A running robot's battery slides into its waist from the front, between two sheet-metal flanks. One guide on each flank keeps the pack straight until its plug meets the socket. Heights are from the floor on which the pack slides, depths from the flank's front edge.

- Gap between flank and pack: 4.72 mm.
- The pack's side has two ribs; their facing sides are 14 and 94 mm up, and they run past the guide.
- Flank: 2.28 mm thick, with two 3.4 mm holes 14 mm deep in the bay, 28 and 78 mm up. Screws come from outside.
- Nut heads stand in from the flank at a depth of 82 mm.
- The pack weighs about 4.5 kg and is changed by hand at the roadside, in dust.
- The same guide must serve left and right; 120 a year.

The guide has to fill a known gap and let a dusty pack slide past, so a plain nylon block does the job. Powder printing needs no mould for 120 pieces.

It is 4.22 mm thick, which leaves 0.5 mm to the pack. It stands 77 mm high between ribs 80 mm apart. Its lower end is 0.5 mm above the lower rib, so the pack, which rests on the floor, can rise by only 0.5 mm. The 20 mm depth keeps it at the mouth of the bay, well ahead of the nut heads. Corners of 4 mm radius let the ribs find their way on.

Two 2.3 mm holes take 2.9 mm tapping screws. A 6.5 mm screw passes the 2.28 mm flank and, at its nominal length, ends flush with the guide's face. Such screws may be 0.8 mm longer, though, and the pack is only 0.5 mm away, so a tip can score it. Any tip that stands out must be filed flush before the flank is fitted. The block is symmetrical from face to face, so one piece fits both sides. It is also symmetrical from end to end, with each screw hole 13.5 mm from its end, so it fits either way up. For this it stops 2.5 mm short of the upper rib, where it has nothing to hold, since the floor carries the pack. A block 79 mm high, with 0.5 mm to each rib, would have its holes 1 mm below its middle. Upside down it would sit 2 mm low, 1.5 mm into the lower rib's way, and the pack couldn't go in.

CAD program (CadQuery, mm):

```python
"""Battery guide. Lies on the flank's inside at x = 0.

y runs backward and z up; the flank's front edge is at y = -80, and the floor under the pack at z = 90.
"""

import cadquery as cq

TAPPING_PILOT = 2.3
FLANK = 2.28
WAIST_X = 110
INSIDE_X = WAIST_X - FLANK
BATTERY_HALF = 103
GUIDE_PLAY = 0.5
RUNNER, RUNNER_SCREWS = (-76, 104.5, -56, 181.5, 4), [(-66, 118), (-66, 168)]  # a guide inside each flank, between the case's ribs; centred on its screws, so that it fits either way up

thick = INSIDE_X - BATTERY_HALF - GUIDE_PLAY
y0, z0, y1, z1, radius = RUNNER

screws = cq.Workplane("YZ").pushPoints(RUNNER_SCREWS).circle(TAPPING_PILOT / 2).extrude(thick)

guide = (
    cq.Workplane("YZ")
    .moveTo((y0 + y1) / 2, (z0 + z1) / 2)
    .rect(y1 - y0, z1 - z0)
    .extrude(thick)
    .edges("|X")
    .fillet(radius)
    .cut(screws)
)

result = guide
```
